- Job: guide a steering jet, up to about 9 m³/h, out through the left flank of a pool robot, and cover the opening neatly.
- Coordinates: x rearward, z up from the floor, y from the centre plane, in mm.
- Window in the body's 2.5 mm wall: its edges lie 2.3 inside the pentagon (71.2, 225.6), (117.4, 232.8), (141, 203.8), (123.3, 186), (57.6, 171.6) in x, z.
- The wall's outer face is at y 156 at z 171 and leans inward 0.226 mm per mm of height.
- The duct ends at y 123.7. It is open from x 82 to 126 and up to z 219, above a line from (80, 182) to (128, 194.5).
- It goes in from outside, by hand, after the body is mounted.
- Fingers should be kept off the duct. Sun and chlorinated water.
- 40,000 a year, one per machine.

A funnel joins the two given openings, from the five-sided window down to a throat that matches the duct. Its walls are 2 mm thick at the window; the front and top ones slope most and thin to about 1.2 mm at the throat. It draws straight out along y, so funnel and louvres form on one core.

Four bent louvres cross it, roughly 7 to 11 mm apart, and run out into the funnel's walls at both ends, so none has a free end. They are 1.9 mm thick at the throat and thin outward with 0.5° of draft a side. Their roots have 0.65 mm radii. They stand 0.3 mm back from the wall's outer face.

The bezel laps the window's edge by 2.3 mm and stands 1.7 mm proud, which hides the cut edge. Two 12 mm barbs on opposite edges catch behind the 2.5 mm wall. Their sloping inner ends let the part push in from outside without screws. The bezel hides their catching faces from both halves of the mould, so each barb takes a slide along x. ASA stands the sun.

The model, in FreeCAD:

```python
"""Left outlet. The left flank lies toward -Y, so the brief's y values are negative here."""

import math
import FreeCAD as App
import Part
from FreeCAD import Vector

ROOT = 0.65
SIDE = App.Placement(Vector(), App.Rotation(Vector(1, 0, 0), 90))  # sketches in (x, z), heights toward -Y
OUTLET = [(71.2, 225.6, 9), (117.4, 232.8, 11), (141, 203.8, 9), (123.3, 186, 14), (57.6, 171.6, 8)]
THROAT = [(82, 215.5, 6), (119, 220.5, 5), (125, 213, 4), (124, 193.5, 6), (80, 182, 3)]
LOUVRES = [((65.4, 172.5), (77, 218), (145, 231)), ((73.8, 175.5), (82.8, 208), (145, 219.9)),
           ((82.5, 178), (89.7, 200), (145, 210.8)), ((91, 180), (95.2, 191.5), (145, 201))]  # foot, knee and tip; both ends run out through the funnel
OUTLET_FOOT, OUTLET_LEAN, THROAT_Y = (156, 171), 0.226, 124


def tan(degrees):
    return math.tan(math.radians(degrees))


def rect(x0, x1, y0, y1):
    return [(x0, y0), (x1, y0), (x1, y1), (x0, y1)]


def inset(points, by):
    """The outline (x, y[, corner radius]) moved inward."""
    flat = [Vector(p[0], p[1], 0) for p in points]
    turn = math.copysign(1, sum(a.cross(b).z for a, b in zip(flat, flat[1:] + flat[:1])))
    moved = []
    for k, p in enumerate(flat):
        a, b = (p - flat[k - 1]).normalize(), (flat[(k + 1) % len(flat)] - p).normalize()
        q = p + Vector(-a.y - b.y, a.x + b.x, 0) * (turn * by / (1 + a.dot(b)))
        r = points[k][2] if len(points[k]) > 2 else 0
        moved.append((q.x, q.y, r and max(r - by * turn * math.copysign(1, a.cross(b).z), 0.3)))
    return moved


def chain(steps):
    """A closed wire: each step is (start,) for a line or (start, middle) for an arc, and ends at the next start."""
    edges = []
    for step, following in zip(steps, steps[1:] + steps[:1]):
        a, b = step[0], following[0]
        if len(step) > 1 and (step[1] - a).cross(b - a).Length > 1e-4:
            edges.append(Part.Arc(a, step[1], b).toShape())
        elif (b - a).Length > 1e-6:
            edges.append(Part.LineSegment(a, b).toShape())
    return Part.Wire(edges)


def sketch(points, height, on):
    """A face from corners (x, y[, radius]), at a height over a plane."""
    flat, steps = [Vector(p[0], p[1], height) for p in points], []
    for k, p in enumerate(flat):
        r = points[k][2] if len(points[k]) > 2 else 0
        a, b = (flat[k - 1] - p).normalize(), (flat[(k + 1) % len(flat)] - p).normalize()
        half = math.acos(max(-1, min(1, a.dot(b)))) / 2
        if r:
            reach = r / math.tan(half)
            steps += [(p + a * reach, p + (a + b).normalize() * (r / math.sin(half) - r)), (p + b * reach,)]
        else:
            steps.append((p,))
    return Part.Face(chain([tuple(on.multVec(p) for p in step) for step in steps]))


def loft(faces):
    """A ruled solid through the outlines of the faces."""
    return Part.makeLoft([face.OuterWire for face in faces], True, True)


def pad(points, start, end, draft, on):
    """Extrudes an outline from start to end; it shrinks on the way by the draft."""
    return loft([sketch(points, start, on), sketch(inset(points, abs(end - start) * tan(draft)), end, on)])


def corners(shape, sharper=20):
    """A solid's sharp outside edges."""
    found = []
    for edge in shape.Edges:
        faces = shape.ancestorsOfType(edge, Part.Face)
        if len(faces) != 2:
            continue
        p = edge.valueAt(edge.getParameterByLength(edge.Length / 2))
        a, b = (face.normalAt(*face.Surface.parameter(p)) for face in faces)
        # out of one face and back behind the other: in the air only at an outside edge
        if math.degrees(a.getAngle(b)) > sharper and not shape.isInside(p + (a - b) * 0.01, 1e-6, False):
            found.append(edge)
    return found


def outlet_face(points, proud):
    """An outline of the side view, laid on the leaning flank."""
    stretch = math.hypot(1, OUTLET_LEAN)
    flank = App.Placement(Vector(0, -OUTLET_FOOT[0] - proud, OUTLET_FOOT[1]),
                          App.Rotation(Vector(1, 0, 0), 90 - math.degrees(math.atan(OUTLET_LEAN))))
    return sketch([(p[0], (p[1] - OUTLET_FOOT[1]) * stretch, *p[2:]) for p in points], 0, flank)


def outlet_funnel(wall):
    mouth = inset(OUTLET, 2.5 + wall)
    return loft([outlet_face(mouth, 0.3 if not wall else 3), outlet_face(inset(mouth, 0.2), -8),
                 sketch(inset(THROAT, wall - 2), THROAT_Y - wall / 2, SIDE)])


OUTLET_BARBS = [(4, 0), (2, 1)]  # the corners between which each barb lies


def make_left_outlet():
    passages = outlet_funnel(2)
    for foot, knee, tip in LOUVRES:
        path = [foot, (*knee, 5), tip, (tip[0], 150), (foot[0], 150)]
        blade = pad(inset(path, -0.95), THROAT_Y - 2, 164, 0.5, SIDE)
        blade = blade.cut(pad(inset(path, 0.95), THROAT_Y - 2, 164, -0.5, SIDE))
        passages = passages.cut(blade)

    bore = []
    for passage in passages.Solids:
        ends = [edge for face in passage.Faces
                if isinstance(face.Surface, Part.Plane) and abs(face.normalAt(0, 0).y) > 0.9
                for edge in face.Edges]
        edges = [edge for edge in corners(passage, sharper=45) if not any(edge.isSame(end) for end in ends)]
        bore.append(passage.makeFillet(ROOT, edges) if edges else passage)

    # the louvres stand back from the bezel
    mouth = outlet_funnel(2).common(loft([outlet_face(rect(40, 160, 140, 245), proud) for proud in (-0.3, 5)]))

    part = outlet_funnel(0)
    part = part.fuse(loft([outlet_face(OUTLET, 0.15), outlet_face(inset(OUTLET, 0.1), 0.9), outlet_face(inset(OUTLET, 0.9), 1.7)]))
    for a, b in OUTLET_BARBS:
        start, stop = (Vector(*inset(OUTLET, 2.6)[k][:2], 0) for k in (a, b))
        middle, way = (start + stop) * 0.5, (stop - start).normalize()
        out = Vector(math.copysign(1 / way.y, middle.x - 100), 0, 0)

        def barb(high):
            points = [middle + way * u + out * v for u, v in ((-6, -1), (6, -1), (6, high), (-6, high))]
            return [(p.x, p.y) for p in points]

        part = part.fuse(loft([outlet_face(barb(1.0), -2.9), outlet_face(barb(0.9), -3.7), outlet_face(barb(-0.2), -7)]))
    part = part.cut(mouth)
    for passage in bore:
        part = part.cut(passage)
    return part


result = make_left_outlet()
Part.show(result)
```
